Please design the housing that holds a track drive's shaft, so that the gearhead behind it sees only torque. It works in spray and wash water.

Take z outward from the face of the 8 mm track plate. The plate has a 42.4 mm hole on the shaft's axis, and the box wall lies behind it at z −8. The gearhead's 27 mm pilot comes through the wall to z −5. Its four M5 screws, on a 49.5 mm square centred 10 mm above the shaft, clamp everything together.

Two 6804 bearings (20 × 32 × 7) start at z −3 and z 24. A 20 × 32 × 7 lip seal goes outside them, and a 30 × 3 O-ring must seal against the wall. The wheel turns around the housing with a 46 mm bore from z 29, closed by its hub at z 42. Belt and weight load the shaft with 310 N at z 62. Quantity: 400 a year.

The overhung wheel loads the outer bearing with 310 × 61.5 / 27 = 710 N, so both seats must be in line. I mill the housing from 6061, starting with the flange's seat and the spigot. Clamped on that seat, it then gets both diameters bored in one set-up from the outer end, which keeps them in line and square to the plate.

The 32 mm bore runs in from the outer end to z −3. There it steps down to 27 mm, which centres the gearhead and gives the inner bearing its shoulder. A circlip groove at z 31 shuts the bearings in, so the seal outside it carries no thrust.

The boss is 42 mm across, which leaves 2 mm of air inside the wheel, and it ends at z 40, 2 mm short of the hub. The 64 mm square flange is 6 mm thick. The spigot stops 0.2 mm short of the box wall, so the flange seats first. With a 2 mm deep groove, the O-ring has 2.2 mm of height and is squeezed 27%.

The model, in CadQuery:

```python
"""Bearing housing. The small bore takes the gearhead's pilot, and its step is the inner bearing's shoulder."""

import cadquery as cq

CLEAR = {3: 3.4, 4: 4.5, 5: 5.5, 6: 6.6, 10: 10.5}
BEARINGS = {6001: (12, 17.1, 28, 8), 6201: (12, 18.4, 32, 10), 6804: (20, 23.8, 32, 7), 6805: (25, 28.8, 37, 7), 6900: (10, 13.8, 22, 6)}  # sealed (2RS): bore, inner ring, outside, width
LEAD_IN = 0.5
PLATE_T = 8
GEARHEAD_OFFSET = 10
GEARHEAD_BOLTS = 49.5
GEARHEAD_PILOT = 27
HOUSING_D, HOUSING_FLANGE, HOUSING_T, HOUSING_END = 42, 64, 6, 40
SPINDLE_BEARINGS = (-3, 24)
CIRCLIP_GROOVE_D = 33.7
CIRCLIP_GROOVE_W = 1.3
CIRCLIP_Z = SPINDLE_BEARINGS[1] + BEARINGS[6804][3]
O_RING_D = 30
O_GROOVE_W = 4
O_GROOVE_H = 2

HOUSING_START, HOUSING_BORE = 0.2 - PLATE_T, BEARINGS[6804][2]  # bore H7

flange = (
    cq.Workplane("XY", origin=(0, GEARHEAD_OFFSET, 0))
    .rect(HOUSING_FLANGE, HOUSING_FLANGE)
    .extrude(HOUSING_T)
    .edges("|Z")
    .fillet(6)
    .faces(">Z")
    .workplane()
    .rarray(GEARHEAD_BOLTS, GEARHEAD_BOLTS, 2, 2)
    .hole(CLEAR[5])
)
barrel = cq.Workplane("XY").workplane(offset=HOUSING_START).circle(HOUSING_D / 2).extrude(HOUSING_END - HOUSING_START)
circlip_groove = cq.Workplane("XY").workplane(offset=CIRCLIP_Z).circle(CIRCLIP_GROOVE_D / 2).extrude(CIRCLIP_GROOVE_W)
o_groove = (
    cq.Workplane("XY")
    .workplane(offset=HOUSING_START)
    .circle(O_RING_D / 2 + O_GROOVE_W)
    .circle(O_RING_D / 2)
    .extrude(O_GROOVE_H)
)

result = (
    flange.union(barrel)
    .faces(">Z")
    .workplane(origin=(0, 0, 0))
    .cboreHole(GEARHEAD_PILOT, HOUSING_BORE, HOUSING_END - SPINDLE_BEARINGS[0])
    .faces("<Z or >Z")
    .edges()
    .chamfer(LEAD_IN)
    .cut(circlip_groove)
    .cut(o_groove)
)
```
